Held over a solder joint at the end of a bendable hose, the hood gathers smoke at about 40 m³/h and now and then gets brushed by a hot iron. From the hose's end, its outside is a plain 73 mm cuff for 19 mm; then comes a fold whose flank slopes in from 19.5 mm, 9 mm deep over the next 11.7. The hood must pull on by hand and not slip off when the hose is handled. The hose holds its shape by its creases alone, so the hood may weigh no more than 60 g. We need 20,000 a year.

Heat and a stretch fit together point to silicone, compression moulded. The sleeve is 26 long with a 72.2 bore, so it grips the 73 mm cuff with 0.8 mm of stretch. A half-round ring inside, 2.5 high and 23 mm from the hose's end, sits on the flank of the last fold and keeps the hood from sliding off.

From there it flares to a diamond mouth with rounded corners, about 157 × 128 inside. That opening is 12,700 mm², over five times the area of a 54 mm bore, so smoke is gathered from a wider patch. The air enters at about 0.9 m/s.

Walls of 1.5 mm, measured level, keep it near 42 g. Square to the flare's slope they thin to about 1.2 mm at the long corners. The whole hood is 78 long. It parts at the mouth's edge, and the rubber stretches off the core past the ring.

The model, in FreeCAD:

```python
"""Hood. Its sleeve stretches over the hose's upper cuff.

z = 0 is the sleeve's free edge; the hose's end lies at z = 26 and the mouth at z = 78.
"""

import math
import FreeCAD as App
import Part
from FreeCAD import Vector

HOSE_D = 73
HOOD_LONG, HOOD_SHORT, HOOD_R, HOOD_H, HOOD_WALL, HOOD_STRETCH = 190, 140, 24, 78, 1.5, 0.8  # diamond mouth
SLEEVE_L, RING_R, RING_Z = 26, 2.5, 3  # the ring bears on the last fold of the hose
UP = Vector(0, 0, 1)


def funnel(wall):
    """The room in the hood, or with a wall its outside."""
    radius = (HOSE_D - HOOD_STRETCH) / 2 + wall

    # the diamond's rounded corners: centre, start and end angle
    lean = math.atan2(HOOD_LONG, HOOD_SHORT)
    x = HOOD_LONG / 2 - HOOD_R / math.cos(lean)
    y = HOOD_SHORT / 2 - HOOD_R / math.sin(lean)
    corners = [
        (x, 0, -lean, lean),
        (0, y, lean, math.pi - lean),
        (-x, 0, math.pi - lean, math.pi + lean),
        (0, -y, math.pi + lean, 2 * math.pi - lean),
    ]
    turns = []
    rounds = []
    for cx, cy, start, end in corners:
        for a in (start, end):
            turns.append(math.degrees(math.atan2(cy + HOOD_R * math.sin(a), cx + HOOD_R * math.cos(a))))
        rounds.append(Part.makeCircle(HOOD_R + wall, Vector(cx, cy, HOOD_H), UP,
                                      math.degrees(start), math.degrees(end)))

    mouth = []
    for arc, following in zip(rounds, rounds[1:] + rounds[:1]):
        side = Part.makeLine(arc.valueAt(arc.LastParameter), following.valueAt(following.FirstParameter))
        mouth += [arc, side]

    # the throat is split at the turns of the mouth
    throat = [Part.makeCircle(radius, Vector(0, 0, SLEEVE_L), UP, a, b)
              for a, b in zip(turns, turns[1:] + turns[:1])]

    flare = Part.makeLoft([Part.Wire(throat), Part.Wire(mouth)], True, True)
    return flare.fuse(Part.makeCylinder(radius, SLEEVE_L))


ring = Part.makeTorus((HOSE_D - HOOD_STRETCH) / 2, RING_R, Vector(0, 0, RING_Z))
room = funnel(0).cut(ring)  # the ring stands proud inside the sleeve
hood = funnel(HOOD_WALL).cut(room)

result = hood
Part.show(result)
```
